This is one half of a toy's gearbox, split on the mid-plane y = 0. Coordinates are x forward and z up, in mm.

- Fixed 2 mm gear pins at (51, 44) and (40.0, 44.8) end at y = 11. Their gears reach y = 8.4 and 8.0.
- A 2 mm shaft at (30.3, 37.7) and a 3 mm shaft at (18.2, 43.9) turn in this half; a collar on the first and the gear on the second end at y = 8.2. The 3 mm shaft carries a cam outside, from y = 12.3, which loads it with up to 60 N at y = 14.2 and 3 rpm.
- Upright 2 mm shafts turn in the split at x = 60 (z 22.3 to 50.8) and x = 71.5.
- The motor lies along x at z = 38, front face at x = 74.5: 20 mm can, 15 mm across its flats, 25 long, 6 mm nose, 10 mm boss at the rear. Its two terminals stand up to z = 47.6 at x = 97, y = 4.5 and -4.5, with a 4 mm capacitor between them and wires to both.
- A 4 x 3 mm bar crosses at (42, 32) and turns there by 85 degrees.
- The other half's screw bosses, 4.1 mm wide, end at y = 8.6 at (11, 28.3), (50.3, 28.3), (69.6, 43.5) and (29, 51.8). They take 2.2 x 6.5 mm tapping screws, with heads 4.2 mm wide and 1.8 mm high.
- Floor z = 23.2, but z = 20.4 over a round opening 34 mm across at x = 71.5, and rising to z = 28.8 ahead of x = 88; ahead of x = 67, ceiling z = 48.
- In that opening a turning sleeve, up to 5.4 mm across, stands round the shaft to z = 23.2 and bears on the gearbox's underside with part of the toy's weight.
- 200,000 a year, indoors, greased.

One piece has to place seven axes to each other, so all seats belong in one moulding. ABS shrinks little and evenly, which keeps gear centres true.

The half is a tray 12 mm deep with 1.2 mm walls, and all but the screw heads' recesses can be formed from the split side. The two gear pins stand in blind 2.06 mm holes. The turning shafts have through holes with 0.15 mm of play, in bosses that reach in to y = 8.35.

The cam overhangs, so its bearing is the one to check. With supports about 20 mm apart it takes 60 x 24.2/20 = 73 N. On 3 mm by some 3.2 mm that is 7.6 MPa, acceptable for greased steel at 3 rpm.

The upright shafts and the motor's nose and tail lie in half-round notches in the split, so they are laid in and trapped without caps. Ribs carry the can under its lower flat and at its round side. The foot of the worm's shaft at x = 60 stands on a thickened sole.

Screw heads sink to y = 10, clear of the cam, and the other half's bosses enter shallow sockets beneath them. These leave 0.2 mm all round, too much to centre the halves: a shift of 0.15 mm along x already pinches the upright shafts in their 2.15 mm notches. The two gear pins do no better. With 0.06 mm of play in some 4.8 mm of hole in the other half they can lean, and let this half shift by 0.2 mm too. So the sockets at (11, 28.3) and (69.6, 43.5) must narrow to 4.2 mm at y = 8.6, which leaves the bosses 0.05 mm all round.

The part in build123d (millimetres):

```python
"""Left gearbox half."""

import functools
import math
from build123d import *

DRAFT = 1.0
HIP = (42, 32)
TURRET_X = 71.5
CLEAR_D = 2.5
HEAD_ROOM_D = 4.8
BOSS_D = 4.4
GEAR_PIN_D = 2


def side(p, y):
    return Vector(p[0], y, p[1])


def plan(p, z):
    return Vector(p[0], p[1], z)


def front(p, x):
    return Vector(x, p[0], p[1])


def polar(centre, radius, degrees):
    return (centre[0] + radius * math.cos(math.radians(degrees)), centre[1] + radius * math.sin(math.radians(degrees)))


def rect(u0, u1, v0, v1):
    return [(u0, v0), (u1, v0), (u1, v1), (u0, v1)]


def normals(points):
    """The inward normal of each side of an outline."""
    sides = list(zip(points, points[1:] + points[:1]))
    hand = math.copysign(1, sum(a[0] * b[1] - b[0] * a[1] for a, b in sides))
    return [(hand * (a[1] - b[1]) / math.dist(a[:2], b[:2]), hand * (b[0] - a[0]) / math.dist(a[:2], b[:2])) for a, b in sides]


def inset(points, by):
    """The outline moved inward, by one distance or by one for each side."""
    ways, by, out = normals(points), by if isinstance(by, list) else [by] * len(points), []
    for k, p in enumerate(points):
        (ax, ay), (bx, by_), da, db = ways[k - 1], ways[k], by[k - 1], by[k]
        cross, dot = ax * by_ - ay * bx, ax * bx + ay * by_
        if dot > 0.8:
            du, dv = ((a + b) * (da + db) / 2 / (1 + dot) for a, b in ((ax, bx), (ay, by_)))
        else:
            du, dv = (da * by_ - db * ay) / cross, (db * ax - da * bx) / cross
        out.append((p[0] + du, p[1] + dv, *p[2:]))
    return out


def outline(view, points, level):
    corners = [k for k, p in enumerate(points) if len(p) == 2]
    edges = []
    for a, b in zip(corners, corners[1:] + [corners[0] + len(points)]):
        run = [view(points[k % len(points)], level) for k in range(a, b + 1)]
        edges.append(Edge.make_line(*run) if len(run) == 2 else Edge.make_three_point_arc(*run) if len(run) == 3 else Edge.make_spline(run))
    return Wire(edges)


def block(view, levels, wall=0.0, r=0.0):
    """A ruled loft through (level, outline) pairs, its edges rounded by r except at the foot. With wall: the room inside it."""
    if wall:
        spans = []
        for (h0, low), (h1, high) in zip(levels, levels[1:]):
            steps = [(q[0] - p[0], q[1] - p[1]) for p, q in zip(low, high)]
            spans.append([math.hypot(1, ((a[0] + b[0]) * n[0] + (a[1] + b[1]) * n[1]) / 2 / (h1 - h0)) for a, b, n in zip(steps, steps[1:] + steps[:1], normals(low))])
        (h0, low), (h1, high) = levels[-2:]
        t = 1 - wall / abs(h1 - h0)
        levels = levels[:-1] + [(h0 + (h1 - h0) * t, [(p[0] + (q[0] - p[0]) * t, p[1] + (q[1] - p[1]) * t, *p[2:]) for p, q in zip(low, high)])]
        leans = [[max(pair) for pair in zip(spans[max(k - 1, 0)], spans[min(k, len(spans) - 1)])] for k in range(len(levels))]
        levels = [(h, inset(points, [wall * s for s in lean])) for (h, points), lean in zip(levels, leans)]
    wires = [outline(view, points, h) for h, points in levels]
    solid = Solid.make_loft(wires, ruled=True)
    if r and not wall:
        solid = solid.fillet(r, [e for e in solid.edges() if min(wires[0].distance_to(e @ 0.5), *(w.distance_to(e @ 0.5) for w in wires[1:-1]), 1) > 0.01])
    return solid


def drafted(points, foot, top, draft=DRAFT):
    """The two levels of an outline that tapers from foot to top."""
    return [(foot, points), (top, inset(points, abs(top - foot) * math.tan(math.radians(draft))))]


def pad(view, points, foot, top, draft=DRAFT, r=0.0):
    return block(view, drafted(points, foot, top, draft), r=r)


def prism(view, points, start, end):
    return Solid.extrude(Face(outline(view, points, start)), view((0, 0), end) - view((0, 0), start))


def post(view, at, d, foot, top, draft=0.6, r=0.0):
    """A round boss or hole, d across at its foot."""
    start, way = view(at, foot), view(at, top) - view(at, foot)
    taper, plane = way.length * math.tan(math.radians(draft)), Plane(start, z_dir=way)
    solid = Solid.make_cone(d / 2, d / 2 - taper, way.length, plane) if draft else Solid.make_cylinder(d / 2, way.length, plane)
    return solid.fillet(r, [solid.edges().filter_by(GeomType.CIRCLE).sort_by(Axis(start, way))[-1]]) if r else solid


def rod(view, at, d, start, end):
    return post(view, at, d, start, end, 0)


def lead_in(view, at, d, mouth, way):
    """The chamfer at the mouth of a hole that runs in the given way (+1 or -1)."""
    return post(view, at, d + 0.7, mouth - way * 0.05, mouth + way * 0.45, 45)


def join(*shapes):
    add([solid for shape in shapes for solid in shape.solids()])


def cut(*shapes):
    add([solid for shape in shapes for solid in shape.solids()], mode=Mode.SUBTRACT)


MODULE = 0.5
PINION_TEETH = 10
TURRET_TEETH = 36
WORM_WHEEL_TEETH, STEP_TEETH, CLUTCH_GEAR_TEETH, CLUTCH_TEETH, OUTPUT_TEETH = 26, 34, 38, 9, 25
OUTPUT_MODULE = 0.8
WORM_D = 5
LOOSE_BORE = GEAR_PIN_D + 0.15


def centres(a, b, module=MODULE):
    return module * (a + b) / 2


MOTOR_Z = 38
WORM_X = TURRET_X - centres(PINION_TEETH, TURRET_TEETH)
MOTOR_X = WORM_X + 14.5
WORM_WHEEL = (WORM_X - WORM_D / 2 - MODULE * WORM_WHEEL_TEETH / 2, 44)
TRAIN_WAYS = (176, 216, 153)  # from each axis to the next
STEP_AXIS = polar(WORM_WHEEL, centres(PINION_TEETH, STEP_TEETH), TRAIN_WAYS[0])
CLUTCH_AXIS = polar(STEP_AXIS, centres(PINION_TEETH, CLUTCH_GEAR_TEETH), TRAIN_WAYS[1])
CAM_AXIS = polar(CLUTCH_AXIS, centres(CLUTCH_TEETH, OUTPUT_TEETH, OUTPUT_MODULE), TRAIN_WAYS[2])
GEAR_ROOM = 8.2
WORM_WHEEL_Y = (-1.5, 1.5, 8.4)
STEP_Y = (-1.4, 5.6, 8)
CAM_SHAFT_D = 3
BOX_HALF, BOX_WALL, BOX_FOOT, BOX_BROW, BOX_TOP = 12, 1.2, 23.25, 52.1, 56.1
MOTOR_D = 20
MOTOR_FLATS = 15
MOTOR_L = 25
MOTOR_NOSE = (6, 1.6)
MOTOR_TAIL = (10, 2)
BOX_FRONT, BOX_CHIN = MOTOR_X + MOTOR_L + 1.5, 28.9
BOX = [(6, BOX_FOOT), (84, BOX_FOOT), (87, BOX_CHIN), (BOX_FRONT, BOX_CHIN), (BOX_FRONT, 47.4), (65.4, 47.4), (65, BOX_BROW), (55, BOX_BROW), (46, BOX_TOP), (12, BOX_TOP), (6, 50)]
GEAR_PIN_Y, PIN_SEAT_D = (-7, 11), GEAR_PIN_D + 0.06  # the pins of worm wheel and step gear stand in blind holes
GEAR_AXES = (WORM_WHEEL, STEP_AXIS)
BEARINGS = ((CLUTCH_AXIS, GEAR_PIN_D), (CAM_AXIS, CAM_SHAFT_D))  # these shafts turn in both walls
BOX_SCREWS, BOX_SEAT = [(11, 28.3), (50.3, 28.3), (69.6, 43.5), (29, 51.8)], 10
TERMINAL = (MOTOR_X + MOTOR_L - 2.5, 4.5, MOTOR_Z + MOTOR_FLATS / 2 + 2)
WORM_SHAFT, TURRET_SHAFT = (22.3, 28.5), (11.6, 22)  # foot, length


def gearbox_notches():
    """In the seam: bearings of the upright shafts, seats of the motor's ends, window for its terminals."""
    return [rod(plan, (TURRET_X, 0), LOOSE_BORE, 20, sum(TURRET_SHAFT) + 0.2), rod(plan, (WORM_X, 0), LOOSE_BORE, WORM_SHAFT[0] - 0.02, BOX_BROW - BOX_WALL - 0.1),
            rod(front, (0, MOTOR_Z), MOTOR_NOSE[0] + 0.1, MOTOR_X - 3, MOTOR_X + 1), rod(front, (0, MOTOR_Z), MOTOR_TAIL[0] + 0.1, MOTOR_X + MOTOR_L, MOTOR_X + 30),
            pad(side, rect(TERMINAL[0] - 4.5, TERMINAL[0] + 2.4, 44, 50), -0.1, 7.4, 3)]


def gearbox_shell():
    """The left shell with the ribs, seats and bearings that both halves have."""
    levels, inner, mouth = drafted(BOX, 0, BOX_HALF, 0.6), BOX_HALF - BOX_WALL + 0.1, GEAR_ROOM + 0.15
    ribs = [rect(TURRET_X - 2.4, MOTOR_X - 1, 31.9, 33.3), rect(MOTOR_X - 1.4, MOTOR_X - 0.12, 29, 46.5), rect(MOTOR_X - 1, 88, 29.1, MOTOR_Z - MOTOR_FLATS / 2 - 0.05), rect(WORM_X - 2.4, 64.4, 48, 49.2)]
    cheeks = [rect(x - 0.6, x + 0.6, 29.5, 46.5) for x in (MOTOR_X + 4, MOTOR_X + 16)]
    sole = pad(side, rect(WORM_X - 2.3, WORM_X + 2.3, WORM_SHAFT[0] - BOX_WALL, BOX_FOOT + 0.3), 0, 2.3, 0.6)
    shell = (block(side, levels, r=0.6) - block(side, levels, BOX_WALL)).fuse(
        sole, *(pad(side, inset(points, -0.1), inner, 0, 0.55) for points in ribs), *(pad(side, points, inner, 7.4) for points in cheeks), *(post(side, at, d + 2.8, inner, mouth, DRAFT) for at, d in BEARINGS))
    can = rod(front, (0, MOTOR_Z), MOTOR_D + 0.1, MOTOR_X, MOTOR_X + 20) & prism(side, rect(60, 110, MOTOR_Z - MOTOR_FLATS / 2, MOTOR_Z + MOTOR_FLATS / 2), -1, 12)
    return shell.cut(*gearbox_notches(), can, rod(side, HIP, 5.6, 0, 14), *(hole for at, d in BEARINGS for hole in (rod(side, at, d + 0.15, 5, 14), lead_in(side, at, d + 0.15, mouth, 1))))


@functools.cache
def make_left_gearbox():
    inner, mouths = BOX_HALF - BOX_WALL + 0.1, (WORM_WHEEL_Y[2] + 0.25, STEP_Y[2] + 0.25)
    with BuildPart() as half:
        join(gearbox_shell())
        join(*(post(side, at, 4.6, inner, mouth, DRAFT) for at, mouth in zip(GEAR_AXES, mouths)), *(post(side, at, HEAD_ROOM_D + 2.4, inner, BOX_SEAT - 2.3) for at in BOX_SCREWS))
        join(*(pad(side, rect(x - 3.3, x + 3.3, BOX_FOOT + BOX_WALL / 2, z), inner, BOX_SEAT - 2.3, 0.6) for x, z in BOX_SCREWS[:2]))
        for at, mouth in zip(GEAR_AXES, mouths):
            cut(rod(side, at, PIN_SEAT_D, 0, GEAR_PIN_Y[1] + 0.1), lead_in(side, at, PIN_SEAT_D, mouth, 1))
        for at in BOX_SCREWS:
            cut(rod(side, at, HEAD_ROOM_D, BOX_SEAT, 14), rod(side, at, CLEAR_D, 5, 14), post(side, at, BOSS_D + 0.3, 7, BOX_SEAT - 1.4, 4))
    return half.part


result = make_left_gearbox()
```
